- Needed: the lower clamp for the four arms of a 150 g racing quadcopter, which also stiffens the airframe against twist between its front and rear arms.
- Datum: midway between the motors, nose toward -y, mm.
- The arms lie on its upper face. M2 screws pass up through it at (±19.6, -20.7), (±8, -23.5), (±19, 26.8), (±9, 24.5).
- Dowels of 2 mm, fixed in the plate above the arms, reach 1 mm into it at (±17, -25.6), (±6.4, -19.8), (±15, 28.2), (±6.3, 21.8). They are located up there.
- Screw heads 3.5 mm across, at (±10, -7) and (±10, 13) above it, need a key from below.
- Load: a 50 N vertical knock at a motor, about 35 mm outside the clamp.
- It comes off at every arm change, beside the course.
- Yearly need: 500.

Two clamping areas must be joined stiffly in twist with little mass. A solid sheet would do it, but would be heavy and would cover the four screw heads. I mill 1.5 mm 7075-T6 into a cross: two triangular windows and a drawn-in waist leave diagonal struts 3 mm wide. When the frame twists, the struts brace the front clamp against the rear one, and the screw heads stay open to a key.

The screw holes are 2.2 mm. The dowel holes are drilled to 2.1 mm, not reamed: the arms are already located above, and eight tight pins would make the plate hard to refit at the course.

Two 4.5 mm holes between the front screws take out more metal. Inner corners have at least 1 mm radius, so a 2 mm cutter does the whole outline.

The part in FreeCAD (millimetres):

```python
"""Belly plate."""

import FreeCAD as App
import Part
from FreeCAD import Vector
import math

M2_CLEAR = 2.2
DOWEL_CLEAR = 2.1
PLATE_T = 1.5
FRONT_ARM_SCREWS = [(19.6, -20.7), (8, -23.5)]
REAR_ARM_SCREWS = [(19, 26.8), (9, 24.5)]
DOWELS_FRONT, DOWELS_REAR = [(17, -25.6), (6.4, -19.8)], [(15, 28.2), (6.3, 21.8)]  # two locate each arm, and take the shear of a knock
BELLY_OUTLINE = [(6, -26, 4), (17, -28.5, 3), (23.4, -23.5, 2), (23.4, -18, 2), (9.5, -17.6, 3), (1.6, 1, 4), (9.5, 19.8, 3), (23.6, 24, 2), (23, 30, 2), (14, 30.6, 3), (6.5, 27, 4)]
BELLY_WINDOWS = [[(0, -3, 1), (5.7, -16.4, 1), (3.5, -18.5, 1), (3.5, -22, 1.5)], [(0, 5, 1), (5.7, 18.4, 1), (3.5, 20.5, 1), (3.5, 23.5, 1.5)]]  # they leave a cross brace, which stiffens the frame against twist
FRONT_ROOT_WINDOW = (13, -22.6, 4.5)
SIDES = (1, -1)


def both_sides(points):
    return [(side * x, y) for x, y in points for side in SIDES]


def outline(corners):
    """A face through corners (x, y, radius)."""
    points = [Vector(x, y, 0) for x, y, radius in corners]
    arcs = []
    for i, (x, y, radius) in enumerate(corners):
        corner = points[i]
        to_last = (points[i - 1] - corner).normalize()
        to_next = (points[(i + 1) % len(points)] - corner).normalize()
        half_angle = to_last.getAngle(to_next) / 2
        setback = radius / math.tan(half_angle)
        inward = (to_last + to_next).normalize()
        arcs.append((
            corner + to_last * setback,
            corner + inward * (radius / math.sin(half_angle) - radius),
            corner + to_next * setback,
        ))
    edges = []
    for i, (start, middle, end) in enumerate(arcs):
        edges.append(Part.LineSegment(arcs[i - 1][2], start).toShape())
        edges.append(Part.Arc(start, middle, end).toShape())
    return Part.Face(Part.Wire(edges))


def symmetric(half):
    return outline([*half, *[(-x, y, radius) for x, y, radius in reversed(half) if x]])


ARM_SCREWS = both_sides(FRONT_ARM_SCREWS + REAR_ARM_SCREWS)
DOWELS = both_sides(DOWELS_FRONT + DOWELS_REAR)
ROOT_WINDOWS = both_sides([FRONT_ROOT_WINDOW[:2]])

up = Vector(0, 0, PLATE_T)
plate = symmetric(BELLY_OUTLINE).extrude(up)
cuts = [symmetric(window).extrude(up) for window in BELLY_WINDOWS]
for spots, d in ((ROOT_WINDOWS, FRONT_ROOT_WINDOW[2]), (ARM_SCREWS, M2_CLEAR), (DOWELS, DOWEL_CLEAR)):
    for x, y in spots:
        cuts.append(Part.makeCylinder(d / 2, PLATE_T, Vector(x, y, 0)))

result = plate.cut(cuts)
Part.show(result)
```
